A pneumatic gripper has two swinging jaws, to which users bolt their own fingers, often and roughly; 1,200 jaws are needed a year, for chips and coolant mist. From the axis of its 5.97 mm pivot pin, held in lugs 27 mm apart, the jaw carries a 4 mm pin 30.5 mm higher (pressed in, its 4.6 mm head coned at 90° beneath to seat in the jaw), on which a link 5.85 mm thick with an eye of 3.2 mm radius and a 4 mm waist pushes with up to 1,850 N, or pulls with up to 1,500 N when the jaw is fully inward, sloping down toward the body by 20 to 37°; the jaw takes up to 45 N m, and its upper end swings 11.5° inward from upright without touching the body's side, 9.25 mm from the axis. On the outer side, 5 mm from the axis, sit fingers 26 mm wide with a 6 mm keyway 2.5 mm deep, four M5 screws on 17 x 27 mm centred 6.3 mm above the axis, and a 4 mm dowel 8.5 mm off centre, midway up the pattern.

Fingers are changed often and roughly, so the threads and the pivot bore decide the material: 42CrMo4, milled from flat bar, hardened, ground and phosphated.

The jaw is 26.9 mm wide, which leaves 0.1 mm of side play between the lugs, and 10 mm thick. If it took all of the 45 N m itself, the section through the pivot hole would see 45,000 / 352 = 128 MPa.

A 6 mm fork takes the link. Its floor lies 24 mm above the pivot, and so clears the link at its steepest by about 0.6 mm. Above 20.8 mm the inner side is tapered by 11.5°, so that it lies parallel to the body when fully inward, 0.2 mm away.

A key 6 mm wide and 2 mm high takes the fingers' side load off the screws. Shallow grooves along its roots let a square-edged finger seat flat. The heel is bevelled.

The part in OpenSCAD (millimetres):

```openscad
// Jaw.

$fn = 96;
eps = 0.01;

BREAK = 0.4;  // chamfer on the jaw's edges
LEAD = 0.3;  // lead-in of holes and pins
BODY_W = 36;
LUG_GAP = 27;
PIVOT_SPAN = 54.5;
PIVOT_D = 6;
PIVOT_X = PIVOT_SPAN / 2;
LEAN = 11.5;  // the jaws' swing, from parallel until their upper ends are innermost
JAW_L = 46;
JAW_T = 10;
JAW_BELOW = 12.2;
JAW_ABOVE = JAW_L - JAW_BELOW;
HEEL_L = 5;  // bevel at the lower inner corner
HEEL_H = 1.8;
JAW_W = LUG_GAP - 0.1;
LEVER = 30.5;  // pivot to jaw pin
KEY_W = 6;
KEY_H = 2;
FORK_Z = 24;
KEY_RELIEF_W = 1.5;  // groove along each root of the key
KEY_RELIEF_DEPTH = 0.3;
FINGER_Z = 6.3;
FINGER_SPAN_Y = 17;
FINGER_SPAN_Z = 27;
FINGER_D = 5;
FINGER_SINK = 5.8;
FINGER_DOWEL = 4;
JAW_AIR = 0.2;  // between the jaw's taper and the body, with the jaw fully inward
TAPER_Z = (PIVOT_X - BODY_W / 2 - JAW_AIR - JAW_T / 2 * cos(LEAN)) / sin(LEAN);
JAW_TIP = JAW_T / 2 - (JAW_ABOVE - TAPER_Z) * tan(LEAN);
JAW_OUTLINE = [
    [JAW_T / 2, HEEL_H - JAW_BELOW],
    [JAW_T / 2, TAPER_Z],
    [JAW_TIP + BREAK * sin(LEAN), JAW_ABOVE - BREAK * cos(LEAN)],
    [JAW_TIP - BREAK, JAW_ABOVE],
    [-JAW_T / 2 + BREAK, JAW_ABOVE],
    [-JAW_T / 2, JAW_ABOVE - BREAK],
    [-JAW_T / 2, -JAW_BELOW + BREAK],
    [-JAW_T / 2 + BREAK, -JAW_BELOW],
    [JAW_T / 2 - HEEL_L, -JAW_BELOW]
];
TARGET_SINK = 6;
PIN_TIGHT = 3.985;
FORK_W = 6;

module key() {
    root = -JAW_T / 2 + 2 * BREAK;
    top = -JAW_T / 2 - KEY_H;
    hull() {
        translate([top + BREAK, -KEY_W / 2, -JAW_BELOW])
            cube([root - top - BREAK, KEY_W, JAW_BELOW + FORK_Z]);
        translate([top, -KEY_W / 2 + BREAK, -JAW_BELOW + BREAK])
            cube([root - top, KEY_W - 2 * BREAK, JAW_BELOW + FORK_Z - 2 * BREAK]);
    }
}

module blank() {
    rotate([90, 0, 0])
        hull() {
            linear_extrude(JAW_W - 2 * BREAK, center = true)
                polygon(JAW_OUTLINE);
            linear_extrude(JAW_W, center = true)
                offset(delta = -BREAK)
                    polygon(JAW_OUTLINE);
        }
}

// 90 degree countersink, d wide at z = 0
module sink(d) {
    translate([0, 0, -d / 2])
        cylinder(h = d / 2 + eps, d1 = 0, d2 = d + 2 * eps);
}

// Hole across the jaw, countersunk at both ends
module cross_hole(d, sink_d) {
    rotate([90, 0, 0]) {
        cylinder(h = JAW_W + 2 * eps, d = d, center = true);
        for (side = [0, 1])
            mirror([0, 0, side])
                translate([0, 0, JAW_W / 2])
                    sink(sink_d);
    }
}

// Hole through the finger seat, countersunk on the seat
module seat_hole(y, z, d, sink_d) {
    translate([-JAW_T / 2, y, z])
        rotate([0, -90, 0]) {
            translate([0, 0, -JAW_T - 1])
                cylinder(h = JAW_T + 1 + eps, d = d);
            sink(sink_d);
        }
}

difference() {
    union() {
        blank();
        key();
    }

    for (side = [-1, 1])
        translate([
            -JAW_T / 2 - KEY_RELIEF_DEPTH,
            side * (KEY_W + KEY_RELIEF_W) / 2 - KEY_RELIEF_W / 2,
            -JAW_BELOW - 1
        ])
            cube([2 * KEY_RELIEF_DEPTH, KEY_RELIEF_W, JAW_BELOW + 1 + FORK_Z + eps]);

    // Fork for the link
    translate([-JAW_T, -FORK_W / 2, FORK_Z])
        cube([2 * JAW_T, FORK_W, JAW_ABOVE]);

    // Pivot and jaw pin
    cross_hole(PIVOT_D, PIVOT_D + 2 * LEAD);
    translate([0, 0, LEVER])
        cross_hole(PIN_TIGHT, TARGET_SINK);

    // Finger seat: four M5 and one dowel hole
    for (y = [-1, 1], z = [-1, 1])
        seat_hole(y * FINGER_SPAN_Y / 2, FINGER_Z + z * FINGER_SPAN_Z / 2, FINGER_D, FINGER_SINK);
    seat_hole(-FINGER_SPAN_Y / 2, FINGER_Z, FINGER_DOWEL, FINGER_DOWEL + 2 * LEAD);
}
```
